- Covers the outside of a robot's right knee, where the shank's plate is bolted to the knee drive.
- Datum: knee axis, at the plate's inner face; x outward.
- Shank plate: 10 mm thick, 62 mm across round the axis, and running on downward and forward into the shin. Sunk screw heads in its outer face need covering.
- M3 threads in the plate's round edge, at x 5.5, 12 and 28 degrees below straight back.
- The cap moves with the shank. The shin's cover borders it only in front and below, with a round edge of 75 mm diameter; the back is open for a key, and nothing limits it outward.
- Inward, the thigh's flange round the knee drive, 80 mm across, ends at x -1. Above, the thigh's cover ends in a round edge of 86 mm diameter about the knee axis. The shank swings past both, and the cap with it.
- It meets knocks and falls on the road, but carries no working load.
- 30 a year.

A dish over a round plate, with one side cut open for the shank, is a simple print in PA12, and 30 a year rule out a mould.

The cap is 74 mm across, which leaves 0.5 mm to the shin cover's round edge. It is 13.5 mm deep: 10.3 inside, so it clears the plate by 0.3, and a 3.2 mm face, thicker than the 2.5 mm rim because the face hits the road first. The outer edge is rounded by 2.5 mm so that it slides off what it strikes.

The rim is open to the front and below, where the plate runs into the shin. The opening leaves at least 0.4 mm to the plate.

Two bosses bridge the gap between rim and plate at the threads and take countersunk M3 screws. Both reach in to the plate's edge, at a radius of 31 mm. The clearance cut for the shank ends ahead of them: carried on to the back, it would trim the lower one to a radius of 31.4 mm, 0.4 mm short, and its screw would pull the cap askew. Both lie at the back, so the front edge is held only by the cap's own stiffness.

CAD program (build123d, mm):

```python
"""Right knee cap.

The origin is on the knee axis, 29 mm inward of the brief's datum. x points inward, y backward and z up: the plate's inner face is at x = -29.
The left cap is drawn first, with x outward, and then mirrored.
"""

import functools
import math
from dataclasses import dataclass
from build123d import *

HIP_SEAT, HIP_OUT, HIP_DROP = 71, 125, 29  # along the pitch axis to its actuator's front and to the roll axis, and down to that axis
CLEARANCE = {2: 2.2, 2.5: 2.9, 3: 3.4, 4: 4.5, 5: 5.5, 6: 6.6}
HEAD = {2: 3.8, 2.5: 4.5, 3: 5.5, 4: 7, 5: 8.5}  # ISO 4762
PROUD = 1.5  # the output bearing stands out of the housing and centres it in its link
RUNNING_GAP = 1  # between two links at a joint
BULKHEAD, SHIELD, PAD, BOARD, BOARD_ROOM, COVER_FLOOR = 3.5, 2, 0.5, 1.6, 4.5, 1
SOCKET_PITCH = 14.6


@dataclass(unsafe_hash=True)
class Actuator:
    """One size of actuator. Its axis is z, the link that holds it begins at z = 0, and the output looks along +z."""
    name: str
    od: float
    bearing: tuple  # crossed rollers: bore, outside, width, rollers' circle
    gears: tuple  # length, the ring's pitch circle, ratios of the two stages, width of the first, key pins
    motor: tuple  # stator outside, stack, end turns, stator bore, rotor bore
    torque: tuple  # the motor's rated and peak torque, N m, and its rpm at 48 V
    rotor_bearing: tuple  # bore, outside, width
    mount: tuple  # the link's flange: thickness, outside, screw, count, dowel, the dowels' angles
    output: tuple  # screw, screw circle, dowel
    board_d: float
    sockets: int = 1  # two share the knee's current
    planets: int = 3  # of the output stage
    teeth: int = 80  # of the ring gear
    short: "Actuator" = None  # a long size has the output bearing, seal, end shield, pad, board, cover and plug of this one

    def __post_init__(self):
        self.base = self.short or self
        self.bore, self.race, self.width, self.rollers = self.bearing
        self.stator, self.stack, self.turns, self.gap_d, self.hub = self.motor
        self.journal, self.seat, self.seat_width = self.rotor_bearing
        self.plate, self.ring, self.mount_screw, self.mount_count, self.mount_dowel, self.dowel_angles = self.mount
        self.screw, self.circle, self.dowel = self.output
        self.recess = self.circle + HEAD[self.screw] + 1  # round the output screws' heads
        self.ratio = self.gears[2] * self.gears[3]
        self.flange_d, self.gear_d, self.shield_d = math.floor(self.rollers - 0.5), self.race - 3, self.stator + 1
        self.mount_circle, self.cover_circle = (self.od + self.race) / 2, self.stator + 4.3
        self.sun_shank, self.lip = self.journal / 2 + 1, self.seat * 0.9
        self.lead_r, self.socket_r = self.board_d / 2 - 3.5, self.board_d / 2 - 2 * self.sockets
        self.socket_ys = [(k - (self.sockets - 1) / 2) * SOCKET_PITCH for k in range(self.sockets)]
        self.z_link = self.plate + RUNNING_GAP  # the near face of the driven link
        self.z_face = self.z_link + 1  # the output flange ends in that link's pilot
        self.z_hub = PROUD - 3  # flange and planet carrier meet inside the bearing
        self.z_race = PROUD - self.width
        self.z_gear = self.z_race - self.gears[0]
        self.z_stack = self.z_gear - BULKHEAD - 0.5 - self.turns
        self.z_rear_bearing = self.z_stack - self.stack + 4
        self.z_shield = self.z_stack - self.stack - self.turns - 0.5
        self.z_end = self.z_shield - SHIELD / 2  # the shield centres the cover on the housing
        self.z_board = self.z_shield - SHIELD - PAD
        self.z_magnets = self.z_board + 2
        self.z_back = self.z_board - BOARD - BOARD_ROOM - COVER_FLOOR


HIP = Actuator("Hip", 66, (30, 55, 10, 42.1), (14, 48, 6, 5, 3.5, 2), (58, 15, 3, 42, 33), (0.69, 1.95, 3600), (10, 15, 4), (6, 70, 3, 6, 3, (0,)), (4, 22, 3), 56)
ROLL = Actuator("Hip roll", HIP.od, HIP.bearing, (16, *HIP.gears[1:5], 4), (HIP.stator, 26, *HIP.motor[2:]), (1.19, 3.38, 3400), HIP.rotor_bearing, (HIP.plate, HIP.ring, 3, 8, 3, (0, 180)), (5, 22.5, 3), HIP.board_d,
                planets=4, short=HIP)
KNEE = Actuator("Knee", 76, (40, 65, 10, 52), (19, 57, 6, 5, 4.5, 4), (68, 26, 3.5, 45, 36), (1.68, 4.7, 3400), (10, 15, 4), (6, 80, 3, 8, 3, (0, 180)), (5, 30, 4), 66, 2)
YOKE_SCREW_RISE = 5  # the screws of a yoke's covers, over their lower edge


@dataclass(unsafe_hash=True)
class Limb:
    """Leg or arm from the roll axis down to knee or elbow: pitch bracket, yoke, sleeve and fold bracket; under the covers"""
    size: Actuator  # pitch and twist
    roll_size: Actuator  # of the same diameter
    fold_size: Actuator  # knee or elbow
    pitch_x: float  # the front of the pitch actuator
    drop: float  # the pitch axis over the roll axis
    bracket: tuple  # the pitch bracket's plate: outer face, thickness, radius
    roll_y: float  # the front of the roll actuator
    yoke: tuple  # the upright's thickness and half width, the base's thickness, the front edge of the base
    seam: float  # the gap in which the limb twists
    sleeve: tuple  # outside, lower end, length of the plug in it, its screws
    plug_angles: tuple
    fold: tuple  # the front of the knee or elbow actuator
    socket_way: tuple  # where its socket looks
    neck: float  # half the width of the fold bracket's plate
    cover_screws: tuple  # their heights on the sleeve
    shroud: tuple  # over the roll actuator: the angle at which it is screwed to the bracket, length; its panel's angle, half width and inset

    def __post_init__(self):
        self.pitch = Plane((self.pitch_x, 0, self.drop), (0, 1, 0), (1, 0, 0))
        self.roll = Plane((0, self.roll_y, 0), (0, 0, 1 if self.drop else -1), (0, -1, 0))
        self.roll_seat = Plane(self.roll.origin, (0, 0, 1) if self.drop else (-1, 0, 0), (0, -1, 0))  # its socket looks where the yoke never comes
        self.twist = Plane((0, 0, self.seam - RUNNING_GAP / 2 - self.size.plate), (0, 1, 0), (0, 0, 1))
        self.hinge = Plane(self.fold, self.socket_way, (1, 0, 0))
        self.sleeve_r = self.sleeve[0] / 2
        self.yoke_bottom = self.seam + RUNNING_GAP / 2
        self.yoke_screw_z = self.yoke_bottom + YOKE_SCREW_RISE
        self.cover_screw_r, self.tab_r = self.size.od / 2 + 6.3, self.size.ring / 2 + 5
        self.base_z = self.sleeve[1] - self.size.plate  # under the fold bracket's collar
        self.shroud_seat = Plane(self.roll.origin, Vector(1, 0, 0).rotate(Axis.Y, -self.shroud[0]), (0, -1, 0))
        self.plug_screw_z = self.sleeve[1] + self.sleeve[2] / 2


THIGH = 221
KNEE_BACK = 8
LEG = Limb(HIP, ROLL, KNEE, HIP_SEAT - HIP_OUT, HIP_DROP, (-38, 9, 25), -16, (9, 23, 10, -27), -67.5, (74, -154, 16, 4), (0, 60, 120, 180, 240, 300), (22, KNEE_BACK, -THIGH), (0, 1, 1), 18, (-108, -132), (125, 36, 65, 12, 10))
KNEE_SEAT = Plane((LEG.fold[0], 0, 0), (0, 1, 0), (1, 0, 0))
KNEE_CAP_D = 74
KNEE_CAP_X = 42.5
KNEE_CAP_GAP = (201, 288)  # the knee cap's rim is open for the shank between these angles
SPINE_Y = (-36, -24)
KNEE_PLATE_R = 31
KNEE_CAP_SCREWS = (-28, -12)
SIDE, FRONT = Plane.YZ, Plane.XZ  # sketches of (y, z) and (x, z)


def outline(corners):
    """A closed sketch through corners (u, v) or (u, v, radius)."""
    edges, ends = [], []
    for before, here, after in zip(corners[-1:] + corners[:-1], corners, corners[1:] + corners[:1]):
        p = Vector(here[:2])
        if len(here) < 3:
            ends.append((p, p))
            continue
        a, b = ((Vector(q[:2]) - p).normalized() for q in (before, after))
        half = math.acos(a.dot(b)) / 2
        ends.append((p + a * (here[2] / math.tan(half)), p + b * (here[2] / math.tan(half))))
        edges.append(Edge.make_three_point_arc(ends[-1][0], p + (a + b).normalized() * (here[2] / math.sin(half) - here[2]), ends[-1][1]))
    edges += [Edge.make_line(a[1], b[0]) for a, b in zip(ends, ends[1:] + ends[:1]) if (a[1] - b[0]).length > 1e-6]
    face = Face(Wire(edges))
    return face if face.normal_at().Z > 0 else -face


def hull(circles):
    """The sketch that a belt encloses, laid anticlockwise round circles (u, v, radius)."""
    edges, normals = [], []
    for a, b in zip(circles, circles[1:] + circles[:1]):
        normals.append(math.atan2(b[1] - a[1], b[0] - a[0]) - math.acos((a[2] - b[2]) / math.dist(a[:2], b[:2])))
    on = lambda c, angle: (c[0] + c[2] * math.cos(angle), c[1] + c[2] * math.sin(angle))
    for k, (a, b) in enumerate(zip(circles, circles[1:] + circles[:1])):
        edges.append(Edge.make_line(on(a, normals[k]), on(b, normals[k])))
        if a[2]:
            middle = normals[k - 1] + (normals[k] - normals[k - 1]) % math.tau / 2
            edges.append(Edge.make_three_point_arc(on(a, normals[k - 1]), on(a, middle), on(a, normals[k])))
    face = Face(Wire(edges))
    return face if face.normal_at().Z > 0 else -face


def oblong(u0, u1, v0, v1, radius=0):
    return outline([(u, v, radius) if radius else (u, v) for u, v in ((u0, v0), (u1, v0), (u1, v1), (u0, v1))])


def slab(sketch, plane, start, end, mode=Mode.ADD):
    """Extrudes a sketch from start to end along a plane's normal; on FRONT these are values of y."""
    start, end = (-end, -start) if plane is FRONT else (start, end)
    extrude(plane.offset(start) * sketch, end - start, dir=plane.z_dir, mode=mode)


def spun(profile):
    """The solid that a profile of (radius, z) gives about z."""
    return Solid.revolve(Plane.XZ * outline(profile), 360, Axis.Z)


def turned(profile, *places, mode=Mode.ADD):
    """Revolves a profile about z, or about each of the places."""
    solid = spun(profile)
    add([place * solid for place in places or [Location()]], mode=mode)


def tube(outside, inside, z0, z1):
    return [(inside / 2, z0), (outside / 2, z0), (outside / 2, z1), (inside / 2, z1)]


def countersunk(d, grip, *places):
    """Holes for ISO 10642 screws whose heads end at z = 0."""
    r, rim = CLEARANCE[d] / 2, 1.12 * d
    turned([(0, 4), (0, -grip), (r, -grip), (r, r - rim), (rim + 0.4, 0.4), (rim + 0.4, 4)], *places, mode=Mode.SUBTRACT)


def circle_of(d, angles, z=0, seat=Plane.XY):
    """Places on a circle; a number in place of the angles spaces so many evenly, astride x."""
    angles = [(k + 0.5) * 360 / angles for k in range(angles)] if isinstance(angles, int) else angles
    return [seat.location * Rot(0, 0, angle) * Pos(d / 2, 0, z) for angle in angles]


def radial(r, angles, *heights):
    """Places on a cylinder about z that look outward."""
    return [Rot(0, 0, angle) * Pos(r, 0, z) * Rot(0, 90, 0) for z in heights for angle in angles]


def knee_plate(grow=0):
    flank = outline([(0, 0), (SPINE_Y[0] - grow, -40), (SPINE_Y[0] - grow, -61), (grow, -61), (grow, -45 - grow, 12), (21 + grow, -22 - grow)])
    return (hull([(0, 0, KNEE_PLATE_R + grow), (SPINE_Y[0], -40, grow), (-1, -45, grow)]) + flank).face()


def knee_cap_places(r):
    return [KNEE_SEAT.location * place for place in radial(r, KNEE_CAP_SCREWS, KNEE.z_link + 5.5)]


def pads(d, length, *places):
    """Bosses that stand on places and run out into a cover's wall."""
    return [place * spun(tube(d, 0, 0, length)) for place in places]


@functools.cache
def make_left_knee_cap():
    r, near, face = KNEE_CAP_D / 2, KNEE.z_link, KNEE_CAP_X - KNEE_SEAT.origin.X
    with BuildPart() as part:
        turned([(0, near), (r, near), (r, face, 2.5), (0, face)], KNEE_SEAT.location)
        add((KNEE_SEAT.location * spun(tube(2 * r - 5, 0, near, near + 10.3))).cut(*pads(10, 10, *knee_cap_places(KNEE_PLATE_R))), mode=Mode.SUBTRACT)
        slab(knee_plate(0.4) & oblong(-50, 20, -70, -8), SIDE, 0, KNEE_SEAT.origin.X + near + 10.3, Mode.SUBTRACT)  # ends ahead of the bosses, which must touch the plate
        slab(outline([(0, 0), *[point(place)[:2] for place in circle_of(2 * KNEE_CAP_D, KNEE_CAP_GAP)]]), KNEE_SEAT, near, near + 10.3, Mode.SUBTRACT)
        countersunk(3, 7, *knee_cap_places(r - 0.5))
    return part.part


def point(place, at=(0, 0, 0)):
    return list((place * Pos(at)).position)


left = make_left_knee_cap()

with BuildPart() as right:
    add(left)
    mirror(about=Plane.YZ, mode=Mode.REPLACE)

result = right.part
```
